Some buyers of a driverless stacker fit a pallet camera of their own on top of the lifting mast, and nobody knows its hole pattern yet. Provide a seat that they can drill and tap without touching the mast. The mast's top is level, 114 mm deep and 560 wide. Measured from its left edge it is solid from 44 to 516 mm, with the open ends of two steel channels beyond, and it has two M8 threads, at 60 and 100 mm, on the middle of its depth; the head of the ram's screw stands at 280 mm. A camera weighs up to 3 kg and rides up and down with the mast, indoors. One seat goes on every truck, 300 a year.

The seat is a sacrificial plate: if a customer drills it badly, two screws replace it and the mast stays whole. It must come off the mast to be drilled and tapped, as most of it lies flat on solid steel, and the camera's screws may reach no more than 9.5 mm into it. S355, 9.5 mm thick, gives an M6 thread more than nine turns, far more than a 3 kg camera needs.

At 150 x 64 it stays within the mast's outline, from 10 to 160 mm from the left edge, well short of the ram's screw. Its outer 34 mm span the channel's open end. The two 9 mm holes are 40 apart but set off centre, at 25 and 15 mm from the plate's middle. This leaves a clear field of about 53 x 64 beside one screw head and 43 x 64 beside the other.

It is laser cut with 8 mm corners, tumbled because hands will work on it, and zinc plated.

The model, in build123d:

```python
"""Top plate. A seat on the mast's top for a customer's pallet camera.
Its underside is z = 0, and x = 0 is its middle, 85 mm from the mast's left edge."""

from build123d import *

T10 = 9.53
CLEAR = {3: 3.4, 4: 4.5, 5: 5.5, 6: 6.6, 8: 9, 10: 11, 12: 13.5}  # ISO 273 clearance holes
TOP_PLATE = (150, 64)
TOP_PLATE_SCREWS = ((-25, 0), (15, 0))
ON_FLOOR = (Align.CENTER, Align.CENTER, Align.MIN)
CUT = Mode.SUBTRACT


def block(size, place=Location(), corner=0, mode=Mode.ADD):
    """A block that stands on place, with its upright edges rounded."""
    with BuildSketch(Plane(place)) as outline:
        RectangleRounded(*size[:2], corner) if corner else Rectangle(*size[:2])
    extrude(outline.sketch, amount=size[2], mode=mode)


def holes(d, spots, depth, place=Location()):
    """Holes at spots of place, from its face along its z."""
    with Locations(*[place * Pos(*spot) for spot in spots]):
        Cylinder(d / 2, depth, align=ON_FLOOR, mode=CUT)


with BuildPart() as part:
    block((*TOP_PLATE, T10), corner=8)
    holes(CLEAR[8], TOP_PLATE_SCREWS, T10)

result = part.part
```
